The jaw face of a small gripper has an open channel, 7.5 mm wide, where a moving wedge would otherwise be exposed between the jaws; this part covers its middle, and no 1 mm wire may pass between it and the jaws, on 1,000 grippers a year. From the centre of that face, it lies in a pocket 11.8 mm along the jaw travel, 20.9 mm across and 0.6 mm deep, with 2 mm corners, and is held by M1.6 countersunk screws at (±3.5, ±7.5) mm. The wedge and the undercut inner ends of the jaws come down to 0.9 mm inside the face, the jaws' shoulders close in to 6.4 mm from the centre, and customers' own fingers may pass 1 mm outside the face.

With no load but its own screws, a flat piece of sheet does the job. DC01 is laser-cut, countersunk in a jig and blackened against rust.

The outline is 11.5 x 20.6 mm with 2 mm corners, so it drops into the pocket with 0.15 mm all round. Its ends stay 0.65 mm from the jaws' shoulders when the gripper is shut.

The thickness of 1.21 mm suits both sides. The countersinks, 3.6 mm across on 1.8 mm holes, go 0.9 mm deep and so stay within the sheet. The outer face stands 0.61 mm proud of the housing, which leaves 0.39 mm to any finger that passes there. The inner face lies on the pocket's floor, 0.3 mm from the jaws, too narrow for a 1 mm wire, and as far from the wedge at its lowest.

The model, in CadQuery:

```python
"""Cover plate. The origin is the middle of its inner face, on the pocket's floor, 0.6 mm inside the jaw face;
x runs along the jaw travel, and z points out of the housing."""

import cadquery as cq

PLATE_L, PLATE_W, PLATE_T, PLATE_R = 11.5, 20.6, 1.21, 2  # 18 gauge sheet
PLATE_SCREW_X = 3.5
PLATE_SCREW_Y = 7.5
PLATE_HOLE_D = 1.8
PLATE_SINK_D = 3.6
SIDES = (-1, 1)
PLATE_SCREWS = [(i * PLATE_SCREW_X, j * PLATE_SCREW_Y) for i in SIDES for j in SIDES]

result = (
    cq.Workplane("XY")
    .box(PLATE_L, PLATE_W, PLATE_T, centered=(True, True, False))
    .edges("|Z")
    .fillet(PLATE_R)
    .faces(">Z")
    .workplane(origin=(0, 0, PLATE_T))
    .pushPoints(PLATE_SCREWS)
    .cskHole(PLATE_HOLE_D, PLATE_SINK_D, 90)
)
```
